- Closes the top of an electronics case on a massage robot; it comes off for access to fuses and plugs.
- Datum: middle of the case's rim.
- Rim: 64 × 136 mm outside, 2 mm corner radius, walls 2.4 mm thick.
- M3 inserts at (±27.8, ±63.8). Corner posts reach up to 10 mm in from the sides and 11 mm from the ends.
- The left wall has an open notch 4.6 mm wide, 44 mm forward of the middle. A 4 mm cord lies in it, its top 4 mm below the rim.
- About 10 W average passes through the electronics and drives; warm air should leave upward.
- No load beyond handling. Quantity: one a year.

Access calls for screws, and the rim for accurate placing. The lid is a 3 mm PETG plate with four countersunk M3 holes. Four lips, 2 mm deep, drop inside the walls with 0.2 mm of clearance. They stop short of the corner posts.

A tongue 4.2 mm wide fills the top 2 mm of the cord's notch. It leaves 2 mm above the cord, so the lid narrows the opening without pinching the cord.

Eight slots, each 36 × 3 mm, let warm air rise out. They sit at 7 mm pitch, which leaves 4 mm bars between them.

It prints on its top face with the lips upward, so neither the plate nor the lips need support.

The model, in FreeCAD:

```python
"""Case lid. z = 0 lies on the case's rim, whose middle is at y = -10; the front is toward -y."""

import FreeCAD as App
import Part
from FreeCAD import Vector

M3_CLEAR = 3.4
M3_SINK = 6.8
LEAD_IN = 0.4
PLATE_SHORT = 78
CASE_W = 64
CASE_FRONT = -PLATE_SHORT
CASE_BACK = 58
CASE_WALL = 2.4
LID_T = 3
LID_LIP = 2
CASE_L, CASE_MID = CASE_BACK - CASE_FRONT, (CASE_BACK + CASE_FRONT) / 2
LID_SCREW_IN = 4.2
LID_SCREWS = [(s * (CASE_W / 2 - LID_SCREW_IN), y) for s in (-1, 1) for y in (CASE_FRONT + LID_SCREW_IN, CASE_BACK - LID_SCREW_IN)]
BLOCK_W, BLOCK_L = 10, 11
VENTS = 8
VENT_PITCH = 7
VENT_W = 3
CORD_HOLE = 4.6
CORD_Y = -54

lid = Part.makeBox(CASE_W, CASE_L, LID_T, Vector(-CASE_W / 2, CASE_FRONT, 0))
lid = lid.makeFillet(2, [e for e in lid.Edges if abs(e.CenterOfMass.z - LID_T / 2) < 0.01])
lid = lid.makeChamfer(LEAD_IN, [e for e in lid.Edges if e.CenterOfMass.z > LID_T - 0.01])

# four lips set it between the walls, and a tongue closes the cord's notch
inside = CASE_WALL + 0.2 + LID_LIP / 2
side_l = CASE_L - 2 * BLOCK_L - 4
end_l = CASE_W - 2 * BLOCK_W - 4
lips = []
for s in (-1, 1):
    x = s * (CASE_W / 2 - inside)
    y = CASE_MID + s * (CASE_L / 2 - inside)
    lips.append(Part.makeBox(LID_LIP, side_l, LID_LIP, Vector(x - LID_LIP / 2, CASE_MID - side_l / 2, -LID_LIP)))
    lips.append(Part.makeBox(end_l, LID_LIP, LID_LIP, Vector(-end_l / 2, y - LID_LIP / 2, -LID_LIP)))
tongue_w = CORD_HOLE - 0.4
lips.append(Part.makeBox(inside, tongue_w, LID_LIP, Vector(-CASE_W / 2, CORD_Y - tongue_w / 2, -LID_LIP)))
lid = lid.fuse(lips).removeSplitter()
lid = lid.makeChamfer(LEAD_IN, [e for e in lid.Edges if e.CenterOfMass.z < -LID_LIP + 0.01])

cuts = []
sink_depth = (M3_SINK - M3_CLEAR) / 2
for x, y in LID_SCREWS:
    cuts.append(Part.makeCylinder(M3_CLEAR / 2, LID_T, Vector(x, y, 0)))
    cuts.append(Part.makeCone(M3_CLEAR / 2, M3_SINK / 2, sink_depth, Vector(x, y, LID_T - sink_depth)))

r = VENT_W / 2
x = 36 / 2 - r
for i in range(VENTS):
    y = CASE_MID + (i - (VENTS - 1) / 2) * VENT_PITCH
    slot = Part.Wire([
        Part.LineSegment(Vector(-x, y - r, 0), Vector(x, y - r, 0)).toShape(),
        Part.Arc(Vector(x, y - r, 0), Vector(x + r, y, 0), Vector(x, y + r, 0)).toShape(),
        Part.LineSegment(Vector(x, y + r, 0), Vector(-x, y + r, 0)).toShape(),
        Part.Arc(Vector(-x, y + r, 0), Vector(-x - r, y, 0), Vector(-x, y - r, 0)).toShape(),
    ])
    cuts.append(Part.Face(slot).extrude(Vector(0, 0, LID_T)))
lid = lid.cut(cuts).removeSplitter()

result = lid
Part.show(result)
```
